- Holds a wafer pod's door upright while its pod waits beside it.
- Door: polycarbonate, 365 wide, 307 high, 22 thick, 1.3 kg. It arrives clean and may still be warm, but below 80 °C.
- A robot lowers it from above, holding its left and right edges, and later lifts it out the same way. It may be a few millimetres off in the direction of the door's thickness.
- Datum: the middle of the rack's place on a level table. The table is 8 thick and has 6.6 holes at 100 left and right.
- Toward the pod 74 is free; on the other side the table ends after 35.
- Nothing may scratch the door or shed particles.
- 20 a year.

The door needs a slot that guides it in and keeps it standing without a clamp. The rack is milled from an acetal bar. Acetal slides on polycarbonate without scratching it, hardly swells with moisture and stands the warmth.

- **Slot 23 wide.** The 22 mm door has 0.5 at each side.
- **Parallel for 28.** With 1 of play in all, the door can lean about 2 degrees at most.
- **Lead-in 12 high, sloping 30° from upright.** It opens the mouth to 36.9, so the robot can be about 7 off to either side.
- **240 long.** Some 62 of the door stands free at each end for the robot's jaws.
- **50 wide, 60 high.** The walls beside the slot are 13.5 thick and still 6.6 at the mouth. Below the slot, 20 remains for the threads.
- **Two M6 threads from below, 200 apart.** The screws come up through the table, so no metal head lies near the door.

The model, in OpenSCAD:

```openscad
// Door rack.

$fn = 96;

eps = 0.01;

POD_DOOR_T = 22;
DOOR_RACK_HOLES = [-100, 100];

half = POD_DOOR_T / 2 + 0.5;
lead_in = 12 * tan(30);

difference() {
    rotate([90, 0, 90])
        linear_extrude(240, center = true)
            polygon([
                [-25, 0], [25, 0], [25, 60],
                [half + lead_in, 60], [half, 48], [half, 20],
                [-half, 20], [-half, 48], [-half - lead_in, 60],
                [-25, 60]
            ]);

    for (x = DOOR_RACK_HOLES)
        translate([x, 0, -eps])
            cylinder(d = 6, h = 20 + 2 * eps);
}
```
